The mower's control panel needs a face that frames its clear window and carries the mark for a rotary selector. It lies on a flat, dark plastic deck, outdoors in sun and rain, and is wiped clean.

Take the selector's axis as the origin, x toward the rear, y to the right, in mm. The selector is 35 across, starts 1.0 above the deck and turns on a 6 mm shaft. Its mark belongs on the −x side. The window to be left clear has its corners at (−53, −53), (12, −53), (12, −20), (−26, −20), (−26, 4) and (−53, 4), rounded by 4. The pane lies flush with the deck and runs 2.4 further out all round, with a gap of 0.2 between it and the deck; that border must be hidden. Keep within x −75 to 35 and y −78 to 28. We need 30,000 a year.

A flat face with a few openings is a job for a steel-rule die, and PET film stands wiping. Plain PET turns brittle in the sun, so it must be a UV-stabilised outdoor grade. It is opaque grey right through, lighter than the deck, to hide the border and let the mark show. I make it 0.5 mm thick, which leaves 0.5 mm under the selector. It is glued to the deck.

The body is 87 × 76 mm with 10 mm corners. It covers the pane's border all round, and with it the gap between pane and deck. Round the selector it grows into a lobe, 44 mm across, so that a band of film shows beyond the 35 mm knob. An 8 mm fillet leads from the straight edge into the lobe, so that the film doesn't tear there; at its other end the lobe meets the body's rounded corner at a blunt angle.

The shaft passes through an 8 mm hole. The mark is a small triangle cut out 21.3 mm from the axis: the dark deck shows through it, so there is no print to wear off. The film reaches 0.5 mm past the gap at the mark's base, and the mark's tip stays 0.6 mm clear of the knob. Only 0.7 mm further out, the base would lie right on the pane's edge: it would bare the gap, and the least error in cutting or placing the film would bare the border too.

The part in CadQuery (millimetres):

```python
"""Face film of the control panel. The selector's axis stands at DIAL_AT, not at the origin; z = 0 is the underside, glued to the deck."""

import cadquery as cq

DIAL_AT = (-193, 25)
DIAL_D = 35
FILM_X, FILM_W, FILM_R, FILM_T, FILM_LOBE = (-257, -170), 76, 10, 0.5, 44
PANE = [(-246, -28), (-181, -28), (-181, 5), (-219, 5), (-219, 29), (-246, 29)]

pane = cq.Workplane("XY").polyline(PANE).close().extrude(FILM_T).edges("|Z").fillet(4)
lobe = cq.Workplane("XY").center(*DIAL_AT).circle(FILM_LOBE / 2).extrude(FILM_T)
lobe_corner = cq.selectors.BoxSelector(
    (DIAL_AT[0] - FILM_LOBE / 2, FILM_W / 2 - 0.01, 0),
    (DIAL_AT[0], FILM_W / 2 + 0.01, FILM_T),
)

film = (
    cq.Workplane("XY")
    .center(sum(FILM_X) / 2, 0)
    .rect(FILM_X[1] - FILM_X[0], FILM_W)
    .extrude(FILM_T)
    .edges("|Z")
    .fillet(FILM_R)
    .union(lobe)
    .edges("|Z")
    .edges(lobe_corner)
    .fillet(8)
    .cut(pane)
)

film = film.cut(cq.Workplane("XY").center(*DIAL_AT).circle(4).extrude(FILM_T))

# the dial's index, between the knob and the gap round the pane
index = (
    cq.Workplane("XY")
    .center(DIAL_AT[0] - DIAL_D / 2 - 3.8, DIAL_AT[1])
    .polygon(3, 2 * 3.2)
    .extrude(FILM_T)
)

result = film.cut(index)
```
